A refuse grab hangs from the centre of its round lid. Stiffeners below the lid must carry the lift out toward the rim.

- The lid is 31.75 mm thick and is bolted down at radius 492 mm. Hook load: 75 kN, shared by six stiffeners 60° apart.
- They meet on a round hub, 88.9 mm in diameter and 122 mm long, under the lid's centre.
- The body's opening has a radius of 395 mm. The stiffeners should also bring the lid to within 3 mm of centre as it is lowered.
- A pipe ring runs below, from radius 253 to 287 mm, with its top 80 mm under the lid. Three posts, 19 mm thick, carry it: they stand at radius 197 to 253 mm, 20° round from every second stiffener, and end 12 mm under the lid. Inside radius 180 mm there are 190 mm free.
- Wet, corrosive air; 180 pieces a year.

Bending is greatest at the hub and fades outward, so the rib is a tapered plate: 110 mm deep at the hub and 24 mm near the rim. The taper is also needed for room, because 110 mm at full depth would strike the pipe ring. At radius 253 mm the rib is about 57 mm deep, which leaves some 24 mm. The posts stand between the ribs, some 49 mm clear of the nearest.

Each rib takes 12.5 kN over 448 mm, or 5.6 kN m. At 19.05 mm thick it sees 5.6 × 10⁶/(19.05 × 110²/6) = 146 MPa at the hub, even without the lid's help. Farther out its strength falls faster than the bending, and it needs the lid: alone it would see 336 MPa at radius 280 mm, close to yield, and 760 MPa where it is 24 mm deep. The lid can take over there. At radius 280 mm a sixth of it is 293 mm wide and by itself sees 12 500 × 212/(293 × 31.75²/6) = 54 MPa, and less farther out. S355 carries that, and its weld to lid and hub is simple.

The outer end stands at radius 393 mm, 2 mm inside the opening. Its lower corner is cut off by 12 × 14 mm as a lead-in. The outline is laser-cut and needs no machining.

The part in build123d (millimetres):

```python
"""Lid rib. Under the lid: carries the lift out toward the bolts, and its end pilots the lid in the body's opening. Drawn lying flat: x runs outward from the lid's centre, y upward from the lid's underside"""

import math
from build123d import *

def sin(degrees):
    return math.sin(math.radians(degrees))


def cos(degrees):
    return math.cos(math.radians(degrees))


T19 = 19.05
FLANGE_IN = 395
LID_RIB_OUT = FLANGE_IN - 2
LID_RIB_DEEP = 110
LID_RIB_END = 24
LID_HUB_D = 88.9


def polar(r, angle, z=0):
    return (r * cos(angle), r * sin(angle), z)


def outline(*rounds):
    """A plate's outline, anticlockwise and straight from one (x, y, radius) to the next: a negative radius is a hollow, none is a corner."""
    rounds = [(Vector(p[0], p[1]), p[2] if len(p) > 2 else 0) for p in rounds]
    runs = []
    for (a, ra), (b, rb) in zip(rounds, rounds[1:] + rounds[:1]):
        heading = math.degrees(math.atan2(b.Y - a.Y, b.X - a.X) + math.asin((ra - rb) / (b - a).length))
        out = Vector(sin(heading), -cos(heading))
        runs.append((a + out * ra, b + out * rb, polar(1, heading), rb))
    with BuildSketch(mode=Mode.PRIVATE) as sketch:
        with BuildLine():
            for (start, end, way, radius), following in zip(runs, runs[1:] + runs[:1]):
                Line(start, end)
                if radius:
                    TangentArc(end, following[0], tangent=way)
        make_face()
    return sketch.sketch


root = LID_HUB_D / 2
with BuildPart() as rib:
    extrude(outline((root, 0), (root, -LID_RIB_DEEP), (LID_RIB_OUT - 12, -LID_RIB_END), (LID_RIB_OUT, -10), (LID_RIB_OUT, 0)), T19 / 2, both=True)

result = rib.part
```
